This is the rear door of a press's electrical cabinet. It must seal against workshop dust, lift off when open, and carry the parts below. Build rate: 150 a year.

Points are x/z in mm from the centre of the cabinet's opening, seen from behind. The opening is 546 x 366 mm.

- Seal: 8 mm wide, 15.5 mm high, round the opening's edge; squeeze it by about a sixth.
- Two lift-off hinges: axis at x -303, 9 mm behind the cabinet's face, at z -130 and 130. Their tabs are 4 mm thick and reach 8 mm toward the door.
- Quarter-turn lock: 22 mm body with upright flats 20 mm apart, at 243/0.
- Outlet filter: 124 mm square body at 90/70, with four M4 screws on a 136 mm square.
- Safety magnet: M4 screws at 130/170.5 and 170/170.5.
- M6 earth stud: -200/-130.

Keep door and fittings under 4 kg.

A flat sheet would flex between hinges and lock and let the seal leak, so the door is a shallow pan. It is laser-cut from 1.52 mm DC01 and folded on all four sides. The sheet weighs about 3 kg.

At 590 x 416 mm it overlaps the opening by 22 mm at the sides and 25 mm above and below, which covers the seal. The rim is 13 mm deep and stops 1.5 mm from the cabinet. The seal then has 1.5 + 13 - 1.52 = 13 mm of its 15.5 mm, a squeeze of one sixth. The rim also takes the hinge tabs' welds.

The seal does the sealing, so the pan's corners stay open.

The lock's hole has two flats 20.2 mm apart, which keep the body from turning with the key. The filter's opening is 125 mm square, with 5.4 mm holes for clinch nuts. The earth stud's seat is masked during coating.

The model, in build123d:

```python
"""Door. A pan with open corners; its outer face lies on z = 0, and y is the brief's z.

door_z and door_switch_z are heights above the floor; lock_x and door_switch_x are as seen from the front."""

from build123d import *

SIDES = (-1, 1)
UP = Rot(0, 0, 0)
CLEAR = {3: 3.4, 4: 4.5, 5: 5.5, 6: 6.6, 8: 9, 10: 11, 12: 13.5, 16: 18}
clinch_hole = 5.4  # self-clinching nut M4
sheet_r = 2
vent_cut = 125
vent_holes = 136
door_w = 590
door_h = 416
door_z = 355
door_depth = 13
door_t = 1.52
lock_x, lock_hole, lock_flats = -243, 22.5, 20
outlet_at = (90, 70)  # outlet filter, as seen from behind the machine
door_stud = (-200, -130)  # earth stud, as seen from behind the machine
door_sensor, door_switch_x, door_switch_z = (60, 25, 24), -150, 549.5
switch_gap = 3
door_magnet_z = door_switch_z - door_sensor[1] - switch_gap


def outline(points, plane=Plane.XY):
    """A sketch through corners (u, v) or (u, v, radius)."""
    with BuildSketch(plane) as shape:
        with BuildLine():
            Polyline(*[p[:2] for p in points], close=True)
        make_face()
        for u, v, radius in (p for p in points if len(p) == 3):
            fillet(shape.vertices().sort_by_distance((u, v, 0))[0], radius)
    return shape.sketch


def folded(path, t):
    """Corners of a bent sheet's section. The path is one face, with the inside radius at each bend; the metal lies to its left."""
    ways = [(Vector(*b[:2]) - Vector(*a[:2])).normalized() for a, b in zip(path, path[1:])]
    near, far = [], []
    for point, a, b in zip(path, [ways[0], *ways], [*ways, ways[-1]]):
        other = Vector(*point[:2]) + Vector(-a.Y - b.Y, a.X + b.X) * (t / (1 + a.dot(b)))
        turns_left = a.cross(b).Z > 0
        near.append((*point[:2], *(r + t * turns_left for r in point[2:])))
        far.append((other.X, other.Y, *(r + t * (not turns_left) for r in point[2:])))
    return near + far[::-1]


def across(points, width):
    """Adds a (y, z) outline, centred on x = 0."""
    extrude(outline(points, Plane.YZ.offset(-width / 2)), width, dir=(1, 0, 0))


def disc(d, z0, z1, places=(UP,), mode=Mode.ADD):
    with Locations(*[p * Pos(0, 0, (z0 + z1) / 2) for p in places]):
        Cylinder(d / 2, z1 - z0, mode=mode)


def slab(w, h, z0, z1, r=0, places=(UP,), mode=Mode.ADD):
    with BuildSketch(*[Plane(p).offset(z0) for p in places]) as shape:
        RectangleRounded(w, h, r) if r else Rectangle(w, h)
    extrude(shape.sketch, z1 - z0, mode=mode)


def drill(places, d, depth):
    """Holes from each place, against its z."""
    disc(d, -depth, 0, places, Mode.SUBTRACT)


def pocket(places, w, h, depth, r=0):
    slab(w, h, -depth, 0, r, places, Mode.SUBTRACT)


def spots(place, points):
    return [place * Pos(*p) for p in points]


def square(side):
    return [(sx * side / 2, sy * side / 2) for sx in SIDES for sy in SIDES]


switch_holes = [(s * 20, 4) for s in SIDES]

x, y, bend = door_w / 2, door_h / 2, sheet_r + door_t
with BuildPart() as part:
    across(folded([(y, -door_depth), (y, 0, sheet_r), (-y, 0, sheet_r), (-y, -door_depth)], door_t), door_w - 2 * bend)
    sides = folded([(x, -door_depth), (x, 0, sheet_r), (-x, 0, sheet_r), (-x, -door_depth)], door_t)
    extrude(outline(sides, Plane.XZ), y - bend, both=True)
    with BuildSketch(Pos(-lock_x, 0)):
        Circle(lock_hole / 2)
        Rectangle(lock_flats + 0.2, lock_hole + 1, mode=Mode.INTERSECT)
    extrude(amount=-door_t, mode=Mode.SUBTRACT)
    pocket([Pos(*outlet_at)], vent_cut, vent_cut, door_t, 3)
    drill(spots(Pos(*outlet_at), square(vent_holes)), clinch_hole, door_t)
    drill(spots(Pos(-door_switch_x, door_magnet_z - door_z), switch_holes), CLEAR[4], door_t)
    drill([Pos(*door_stud)], 6, door_t)

result = part.part
```
